Design the outer side panel that carries a warehouse vehicle's controls. x runs from the vehicle's middle, z from the ground.

It fills the side from x = -700 to 700, between a floor plate at z = 40 and a shelf at 288.5. Curved end panels, 1.5 mm thick, continue its face and the seams must vanish under paint. Four 6 mm pins stand up from the floor plate, 15 mm behind the face, at x = ±200 and ±600; the finished shell drops over them.

Behind it sit a stop button's round recess, 68 inside, at (-553, 190); an isolator's recess, 72 square, at (-452, 190), held by four M3 screws on 95 x 39; and a screen's recess, 222 x 160, at (-270, 185). Mark a place of 50 x 16 for a later gauge at (-447, 237). Hands touch the openings. 120 a year.

The seams to the end panels are to disappear, so this panel has their thickness: 1.5 mm DC01, which welds and grinds well. It is laser-cut with all its openings and folded once, which needs no tooling for 120 a year.

The face is 1,400 x 248.5 mm. Along its foot a 25 mm flange turns inwards, stiffens the lower edge and stands on the floor plate. Its four 9 mm holes leave 1.5 mm all round the pins, for the scatter of two welded assemblies.

The openings match the recesses behind them, so the walls run on from the edges. At least 31 mm of sheet remains between the three large openings, and 23 mm above the screen. Edges that a hand meets are broken by 0.3 mm. Four 3.4 mm holes take the isolator's screws.

The gauge's place is only scribed, 0.3 mm deep, so the panel stays closed until someone needs it.

CAD program (CadQuery, mm):

```python
"""Control skin."""

import cadquery as cq

WIDTH = 900
SEAM_X = 700  # ground-flush weld between side and end skins
SKIN_T, SKIN_Z, SKIN_FLANGE, OPENING_R = 1.5, 40, 25, 1
SHELF_T, SHELF_Z = 1.5, 290
SKIN_H = SHELF_Z - SHELF_T - SKIN_Z
SHELL_PINS_X = (-600, -200, 200, 600)
SHELL_PIN_Y = 435
SHELL_HOLE = 9  # for the pins, wide enough for the scatter of both weldments
PANEL_Z = 190
STOP_X = -553
CUP_D = 68
ISOLATOR_X = -452
ISOLATOR_OPENING = 72
ISOLATOR_BOX_SCREWS = (95, 39)
GAUGE_X, GAUGE_Z, GAUGE_SIZE, SCRIBE = -447, 237, (50, 16), (0.3, 0.3)  # the outline of a blank for a gauge, scribed on the skin
SCREEN_X = -270
SCREEN_Z = 185
SCREEN_OPENING = (222, 160)
BOX_M = 3
CLEAR = {3: 3.4, 4: 4.5, 5: 5.5, 6: 6.6, 8: 9, 10: 11, 12: 12.5}
SHEET_BREAK = 0.3


def side_skin():
    """Its face is the plane y = 0 and looks to -y; it stands on z = 0."""
    return (
        cq.Workplane("YZ")
        .polyline([(0, 0), (SKIN_FLANGE, 0), (SKIN_FLANGE, SKIN_T), (SKIN_T, SKIN_T), (SKIN_T, SKIN_H), (0, SKIN_H)])
        .close()
        .extrude(SEAM_X, both=True)
        .edges(cq.selectors.NearestToPointSelector((0, 0, 0)))
        .fillet(2 * SKIN_T)
        .edges(cq.selectors.NearestToPointSelector((0, SKIN_T, SKIN_T)))
        .fillet(SKIN_T)
        .cut(
            cq.Workplane("XY")
            .pushPoints([(x, WIDTH / 2 - SHELL_PIN_Y) for x in SHELL_PINS_X])
            .circle(SHELL_HOLE / 2)
            .extrude(SKIN_T)
        )
    )


def rounded_block(x, z, length, height, r, depth):
    """A block with rounded corners, from the skin's face inwards."""
    return (
        cq.Workplane("XZ", origin=(x, 0, z))
        .rect(length, height)
        .extrude(-depth)
        .edges("|Y")
        .fillet(r)
    )


cup = cq.Workplane("XZ", origin=(STOP_X, 0, PANEL_Z - SKIN_Z)).circle(CUP_D / 2).extrude(-SKIN_T)
isolator = rounded_block(ISOLATOR_X, PANEL_Z - SKIN_Z, ISOLATOR_OPENING, ISOLATOR_OPENING, OPENING_R, SKIN_T)
screen = rounded_block(SCREEN_X, SCREEN_Z - SKIN_Z, *SCREEN_OPENING, OPENING_R, SKIN_T)

# Round the openings in the skin's face.
skin = (
    side_skin()
    .cut(cup)
    .cut(isolator)
    .cut(screen)
    .faces("<Y")
    .edges(cq.selectors.BoxSelector((-SEAM_X + 1, -0.1, 10), (-1, 0.1, SKIN_H - 1)))
    .chamfer(SHEET_BREAK)
)

box_screws = (
    cq.Workplane("XZ", origin=(ISOLATOR_X, 0, PANEL_Z - SKIN_Z))
    .rarray(*ISOLATOR_BOX_SCREWS, 2, 2)
    .circle(CLEAR[BOX_M] / 2)
    .extrude(-SKIN_T)
)

scribed = rounded_block(
    GAUGE_X, GAUGE_Z - SKIN_Z,
    GAUGE_SIZE[0] + SCRIBE[0], GAUGE_SIZE[1] + SCRIBE[0], OPENING_R + SCRIBE[0] / 2, SCRIBE[1],
).cut(rounded_block(
    GAUGE_X, GAUGE_Z - SKIN_Z,
    GAUGE_SIZE[0] - SCRIBE[0], GAUGE_SIZE[1] - SCRIBE[0], OPENING_R - SCRIBE[0] / 2, SCRIBE[1],
))

result = skin.cut(box_screws).cut(scribed)
```
